- Presses a 3 mm cassette plate against a datum face, so that a fixed-focus camera sees it sharp, and clicks when it is home.
- Datum: height from the slot's floor, depth from the datum face.
- The plate slides down; its back is at depth 3.0. Across it runs a V-groove, 13 mm long and 0.54 deep, centred at height 2.5.
- Room: a bay 11 mm wide, floor at depth 5.5, from height −17.5 to 8.5. The slot's rear face is at depth 3.3.
- Two M2 threads in the bay's floor, 4.4 mm apart, at height −13.8.
- Press 6 to 9 N when seated. Pushing in should take 5 to 15 N, pulling out no more than pushing in.
- About 60,000 insertions; sample, water and ethanol.
- 800 a year.

Clamp and click can be one leaf, because the groove lies where the clamping force is wanted. I use hard 301 stainless strip, 9 x 0.4 mm, laser-cut and formed.

The root is flat on the bay's floor below the slot. From a knee the leaf rises 13 mm to the nose, then a tail slopes back behind the slot's face to catch the plate. Its stiffness is 3 x 193,000 x 0.048 / 13³ = 12.7 N/mm, so 0.6 mm of preload gives 7.6 N. The knee is overbent about 3° in forming to provide it.

Out of the groove the nose is pressed back 0.3 mm more and the force rises to about 11.4 N, which bends the knee at 11.4 x 13 / 0.24 = 618 MPa, under half of the strip's strength. Life is still to be tested.

With the root below, friction from a pull bends the nose away from the plate, so removal is easier than seating. Bends have a 1.6 mm inside radius, four thicknesses. Two 2.2 mm holes take the screws.

The model, in CadQuery:

```python
"""Clamp spring. Presses the cassette on the datum face and clicks into its groove. It is rooted below the slot, so a pull eases it. Drawn as seated, without the knee's overbend. x is the height less 15.5, y is 1.5 less the depth, and z runs across the leaf from its middle."""

import math

import cadquery as cq

LEAF_X = 28
LEAF_W = 9
LEAF_T = 0.4
LEAF_R = 1.6
LEAF_HOLE = 2.2
LEAF_PATH = [(-32, -3.8), (-26, -3.8), (-15.7, -2.5), (-13, -1.2), (-9.3, -3)]  # x, y: root, knee, flank, nose, tail
LEAF_SCREWS = [(LEAF_X + s * 2.2, -29.3) for s in (-1, 1)]
LEAF_Z = LEAF_PATH[0][1] - LEAF_T / 2


def strip(path, thickness, radius, width):
    """Sheet of that width along z, bent along a path in x and y."""
    points = [cq.Vector(x, y, 0) for x, y in path]
    normals = [cq.Vector(0, 0, 1).cross(b - a).normalized() for a, b in zip(points, points[1:])]
    # from each path point to the sheet's corner on the left
    miters = [
        (m + n) * (thickness / 2 / (1 + m.dot(n)))
        for m, n in zip(normals[:1] + normals, normals + normals[-1:])
    ]
    left = [p + m for p, m in zip(points, miters)]
    right = [p - m for p, m in zip(points, miters)]
    outline = [(p.x, p.y) for p in left + right[::-1]]
    body = cq.Workplane("XY").polyline(outline).close().extrude(width / 2, both=True)

    # radius is on the inside of each bend
    for i in range(1, len(points) - 1):
        turn = math.copysign(1, normals[i - 1].cross(normals[i]).z)
        for side, r in ((turn, radius), (-turn, radius + thickness)):
            corner = points[i] + miters[i] * side
            body = body.edges("|Z").edges(cq.selectors.NearestToPointSelector(corner.toTuple())).fillet(r)
    return body


screw_holes = (
    cq.Workplane("XZ", origin=(0, LEAF_Z, 0))
    .pushPoints([(y, x - LEAF_X) for x, y in LEAF_SCREWS])
    .circle(LEAF_HOLE / 2)
    .extrude(1, both=True)
)

leaf = strip(LEAF_PATH, LEAF_T, LEAF_R, LEAF_W).cut(screw_holes)

result = leaf
```
